Carrier for two crank drives in an indoor drawing toy; it rocks to lift the pen. Datum: centre line, table z0, arm side +x, front −y; mm.
- Front crank's bearing: 17×23×4, top flush with z51.
- Its motor: face z44, Ø9 pilot on centre, Ø28 can offset 8 toward 155°, two screws 35 apart across that line.
- Lid, carrying the rear crank: underside z62.2, screws at R30, −89/104.6/187°. Round each screw a collar, Ø8.8 outside and Ø6.2 inside, reaches 2 down over its post.
- Cranks, 8 wide, swing between deck and lid: front −75 to 20°, rear 5 to 88°. Both need stops; the front one's tail (R22, at 174° to its arm) homes at 20°. A spring between the two cranks' tails is hooked on from the closed side.
- Tilt pins: Ø3 along x, y0 z36, from |x| 32.5 inward to 25.6.
- Lift cam: 3.6 wide at y−44.6, top z45.5, 1.3 N.
- Spring from below: (−22,−14), 2.4 N.
- Room: R53, but R38 where x<−21.
- Lifting the toy: 5.3 N at R110.

Make 30,000 yearly.

Everything hangs from one flat deck, so I mould it in ABS: 2 mm thick, R52 on the arm side and cut back to R37 on the closed side. A skirt down to z 42 stiffens its edge.

Below the deck a cup 26.4 mm across holds the bearing and centres the motor on one axis. Crush ribs grip the ring, so the moulded seat need not be exact.

Three posts carry the lid. The one at -89° also ends the front crank's swing, at -75.3°, and the lid's collar round the one at 104.6° ends the rear crank's, at 88.3°: both just outside the working range. A small peg stops the front crank's tail at 20°. The upper wall stands only on the closed side, which leaves the arms free to swing.

Two lugs reach down to the pins. The roofs of their holes are V-shaped, so weight and spring seat them without play; a slide from each side forms them. A rib 22 mm wide rides on the cam. The spring hooks round a 1.4 mm bar between two slots.

The part in CadQuery (millimetres):

```python
"""Drum."""

import math
import cadquery as cq

WALL = 2.0
RIB = 1.4
DRAFT = 1.0
DEEP_DRAFT = 0.6  # long posts, bores and ribs
SHALLOW = 3.0  # faces up to this depth need no draft
LEAD_IN, ROOT_R = 0.4, 0.6
PILOT_D = 2.1
MOTOR_PILOT_D = 2.3
MOTOR_BOSS_D = 6.0
CRUSH_R, CRUSH_PRESS, SEAT_PLAY = 0.4, 0.16, 0.06  # moulded bearing seats have play, and grip by straight ribs that give
FRONT_RANGE = (-75, 20)
ARM_Z = 54.5
HUB_GAP = 4.2
CRANK_BEARING = dict(bore=17.0, inner=18.7, outer=23.0, lip=21.3, width=4.0)  # 6703ZZ
TAIL_R = 22.0
TAIL_SKEW = 6
TAIL_ROOT_W = 8.0
HOOK_POST_D = 2.2
MOTOR_OFFSET = 8.0
MOTOR_HOLES = 35.0
MOTOR_PILOT = 9.0
MOTOR_FLOOR = 1.7  # of the cup that a crank motor stands on
MOTOR_GAP = 10.5
FRONT_MOTOR_ANGLE = 155
DRUM_R, DRUM_BACK_R, DRUM_CHORD_X = 52.0, 37.0, -20.0
DECK_Z = 51.0
DECK_ROUND = 0.8
SKIRT_Z = 42.0
STOP_R = 30.0
STOP_ANGLES = (-89, 104.6, 187)
STOP_D = 6.0
HOME_PEG_R, HOME_PEG_D, HOME_PEG_H = 15.0, 3.2, 2.2
PIVOT_Z = 36.0
PIN_D = 3.0
LUG_X = 29.0
LUG_T = 3.4
LUG_R = 4.0
LUG_SPREAD = 14
LIFT_Y = -37.0
LIFT_Z = 33.0
CAM_R = 8.5
CAM_THROW = 4.0
CAM_T = 3.6
FOLLOWER_Y = -44.6
PEN_SPRING_AT, HOOK_BAR_W = (-22, -14), 1.4


def polar(r, angle, z=0.0):
    return cq.Vector(r * math.cos(math.radians(angle)), r * math.sin(math.radians(angle)), z)


def lean(height, angle=DRAFT):
    """What a drafted face gains over that height."""
    return abs(height) * math.tan(math.radians(angle))


def ring_of(r, angles):
    return [polar(r, a).toTuple()[:2] for a in angles]


STOPS = ring_of(STOP_R, STOP_ANGLES)
LID_Z = 2 * ARM_Z + HUB_GAP - DECK_Z
DECK_UNDER = DECK_Z - WALL
CAM_TOP = LIFT_Z + CAM_THROW + CAM_R - lean(LIFT_Y - FOLLOWER_Y - 1, DEEP_DRAFT)


def turned(points, places=((0, 0),)):
    """Revolves an (r, z) outline about the upright through each place."""
    body = cq.Workplane("XZ").polyline(points).close().revolve(360, (0, 0, 0), (0, 1, 0)).val()
    return cq.Workplane("XY").pushPoints(list(places)).eachpoint(lambda loc: body.moved(loc), True, True)


def pillars(places, d, root, tip, draft=DEEP_DRAFT):
    """Upright posts, d across at the height tip and wider toward root."""
    return turned([(0, root), (d / 2 + lean(tip - root, draft), root), (d / 2, tip), (0, tip)], places)


def holes(places, d, mouth, floor):
    """Cored holes with a chamfered mouth. Deep ones have draft, and are d across at the depth SHALLOW."""
    depth, way = abs(floor - mouth), math.copysign(1, floor - mouth)
    slope = lean(1, DEEP_DRAFT) if depth > SHALLOW else 0
    wide, narrow = d / 2 + slope * (SHALLOW - LEAD_IN), d / 2 - slope * (depth - SHALLOW)
    return turned([(0, mouth), (wide + LEAD_IN, mouth), (wide, mouth + way * LEAD_IN), (narrow, floor), (0, floor)], places)


def block(x0, x1, y0, y1, root, tip, draft=DEEP_DRAFT):
    """An upright rib or pocket, of that plan at the height root and narrower toward tip."""
    w, h, slim = abs(x1 - x0), abs(y1 - y0), 2 * lean(tip - root, draft)
    return (
        cq.Workplane("XY", origin=((x0 + x1) / 2, (y0 + y1) / 2, root))
        .rect(w, h)
        .workplane(offset=tip - root)
        .rect(w - slim, h - slim)
        .loft(ruled=True)
    )


def crush_ribs(d, root, tip):
    """Ribs with a lead-in at the height tip, that grip a ring of d outside."""
    places = ring_of((d - CRUSH_PRESS) / 2 + CRUSH_R, [7.5 + 30 * i for i in range(12)])
    return turned([(0, root), (CRUSH_R, root), (CRUSH_R, tip - LEAD_IN), (CRUSH_R / 3, tip), (0, tip)], places)


def drum_plan(z, inset=0.0):
    """Full on the arm side, and cut back on the closed side, where the body's posts and the leads pass."""
    r, back_r, x = DRUM_R - inset, DRUM_BACK_R - inset, DRUM_CHORD_X + inset
    y, back_y = math.sqrt(r**2 - x**2), math.sqrt(back_r**2 - x**2)
    return (
        cq.Workplane("XY", origin=(0, 0, z))
        .moveTo(x, -y)
        .threePointArc((r, 0), (x, y))
        .lineTo(x, back_y)
        .threePointArc((-back_r, 0), (x, -back_y))
        .close()
    )


def drum_loft(inset, root, tip, draft):
    """The drum's plan from the height root to tip, with draft."""
    wires = [drum_plan(root, inset).val(), drum_plan(tip, inset + lean(tip - root, draft)).val()]
    return cq.Workplane(obj=cq.Solid.makeLoft(wires))


def motor_ears(angle):
    return [(polar(MOTOR_OFFSET, angle) + polar(s * MOTOR_HOLES / 2, angle + 90)).toTuple()[:2] for s in (-1, 1)]


def motor_seat(body, mouth, back, face, angle):
    """A cup below the plate from mouth to back: it holds a crank's bearing and centres the motor, whose ears get a boss each."""
    seat, lip = (CRANK_BEARING["outer"] + SEAT_PLAY) / 2, CRANK_BEARING["lip"] / 2 + 0.05
    shoulder, floor = mouth - CRANK_BEARING["width"], face + MOTOR_FLOOR
    bore = [
        (0, mouth),
        (seat + LEAD_IN, mouth),
        (seat + 0.04, mouth - LEAD_IN),
        (seat, shoulder),
        (lip + 0.05, shoulder),
        (lip, floor),
        (0, floor),
    ]
    return (
        body.union(pillars([(0, 0)], CRANK_BEARING["outer"] + 3.4, back, face))
        .cut(turned(bore))
        .union(crush_ribs(CRANK_BEARING["outer"], shoulder, mouth - 0.6))
        .cut(holes([(0, 0)], MOTOR_PILOT + 0.16, face, floor))
        .union(pillars(motor_ears(angle), MOTOR_BOSS_D, back, face))
        .cut(holes(motor_ears(angle), MOTOR_PILOT_D, face, mouth - 0.7))
    )


def lug_hole():
    """The way of a tilt pin, inward from its chamfered mouth. Its roof is a V, which the drum's weight seats on the pin without play."""
    r, sunk = PIN_D / 2 + 0.2, 0.2 * math.sqrt(2)
    x0, mouth, wide = LUG_X - 0.5, LUG_X + LUG_T, r + 0.6
    flank = r / math.sqrt(2)
    roof = (
        cq.Workplane("YZ", origin=(x0, 0, PIVOT_Z - sunk))
        .polyline([(0, 0), (flank, flank), (0, 2 * flank), (-flank, flank)])
        .close()
        .extrude(mouth - x0)
    )
    return (
        cq.Workplane("XZ", origin=(0, 0, PIVOT_Z - sunk))
        .polyline([(x0, 0), (x0, r), (mouth - 0.6, r), (mouth, wide), (mouth, 0)])
        .close()
        .revolve(360, (0, 0, 0), (1, 0, 0))
        .union(roof)
    )


edge, apex = DECK_Z - DECK_ROUND, PIVOT_Z - LUG_R / math.sin(math.radians(LUG_SPREAD))
spread = lean(DECK_UNDER - apex, LUG_SPREAD)
# Both cranks home by turning anticlockwise until they stall: the front one's tail on a peg, the rear one on the lid's collar round the second post.
# The rear one starts 5 degrees ahead, which takes the pen clear of the card reader on the toy's front. They end 68 degrees apart, and reach that from any pose.
tail = (TAIL_ROOT_W - (TAIL_ROOT_W - HOOK_POST_D) * HOME_PEG_R / TAIL_R) / 2
home = FRONT_RANGE[1] - TAIL_SKEW
home_peg = polar(-HOME_PEG_R, home) + polar(tail + HOME_PEG_D / 2 + 0.1, home - 90)

deck = drum_plan(edge).extrude(DECK_ROUND).faces(">Z").edges().fillet(DECK_ROUND - 0.05)

# Wall on the closed side, with a gap through which the spring between the cranks' tails is hooked on
slant = lean(LID_Z - edge)
arm_side = (
    cq.Workplane("XY", origin=(0, 0, LID_Z))
    .polyline([(-1.5, -60), (60, -60), (60, 60), (-7, 60)])
    .close()
    .workplane(offset=edge - LID_Z)
    .polyline([(-1.5 + slant, -60), (60, -60), (60, 60), (-7 + slant, 60)])
    .close()
    .loft(ruled=True)
)
drum = (
    drum_plan(edge)
    .extrude(LID_Z - edge, taper=DRAFT)
    .cut(drum_loft(WALL - lean(LID_Z - DECK_Z) + 0.2, LID_Z, edge, DEEP_DRAFT))
    .cut(arm_side)
    .cut(block(-DRUM_R, DRUM_CHORD_X - 2, -26, -9, LID_Z, edge, DRAFT))
)

# Deck and skirt
drum = (
    drum.union(deck)
    .union(drum_loft(0, edge, SKIRT_Z, DRAFT))
    .cut(drum_plan(SKIRT_Z, WALL - 0.2).extrude(DECK_UNDER - SKIRT_Z, taper=DRAFT))
)

# Posts that carry the lid; the first also ends the front crank's swing, and the lid's collar round the second ends the rear one's
drum = (
    drum.union(pillars(STOPS, STOP_D, DECK_Z, LID_Z))
    .cut(holes(STOPS, PILOT_D, LID_Z, DECK_Z))
    .union(pillars([home_peg.toTuple()[:2]], HOME_PEG_D, DECK_Z, DECK_Z + HOME_PEG_H, 0))
)
drum = motor_seat(drum, DECK_Z, DECK_UNDER, ARM_Z - MOTOR_GAP, FRONT_MOTOR_ANGLE)

# Lugs for the tilt pins, the rib that rides on the cam, and one that keeps the cam on its shaft
round_y = LUG_R * math.cos(math.radians(LUG_SPREAD))
round_z = PIVOT_Z - LUG_R * math.sin(math.radians(LUG_SPREAD))
lug = (
    cq.Workplane("YZ", origin=(LUG_X, 0, 0))
    .moveTo(-spread, DECK_UNDER)
    .lineTo(-round_y, round_z)
    .threePointArc((0, PIVOT_Z - LUG_R), (round_y, round_z))
    .lineTo(spread, DECK_UNDER)
    .close()
    .extrude(LUG_T)
    .intersect(block(LUG_X, LUG_X + LUG_T, -10, 10, DECK_UNDER, PIVOT_Z - 5))
    .cut(lug_hole())
)
drum = (
    drum.union(lug)
    .union(lug.mirror("YZ"))
    .union(block(-11, 11, FOLLOWER_Y - 1, FOLLOWER_Y + 1, DECK_UNDER, CAM_TOP, 2))
    .union(block(-RIB / 2, RIB / 2, 1 - DRUM_R, FOLLOWER_Y - CAM_T / 2 - 1, DECK_UNDER, SKIRT_Z + 0.2))
)

# Rounded roots of the posts and ribs that stand free on the deck's underside
floors = drum.faces("|Z").filter(lambda f: abs(f.Center().z - DECK_UNDER) < 0.01).vals()
roots = [e for f in floors for wire in f.innerWires() for e in wire.Edges()]
drum = drum.newObject(roots).fillet(ROOT_R)

# Two slots through the deck; the pen spring is hooked round the bar between them
slots = (
    cq.Workplane("XY", origin=(*PEN_SPRING_AT, DECK_UNDER))
    .rarray(1, HOOK_BAR_W + 1.6, 1, 2)
    .rect(2, 1.6)
    .extrude(WALL)
)
result = drum.cut(slots)
```
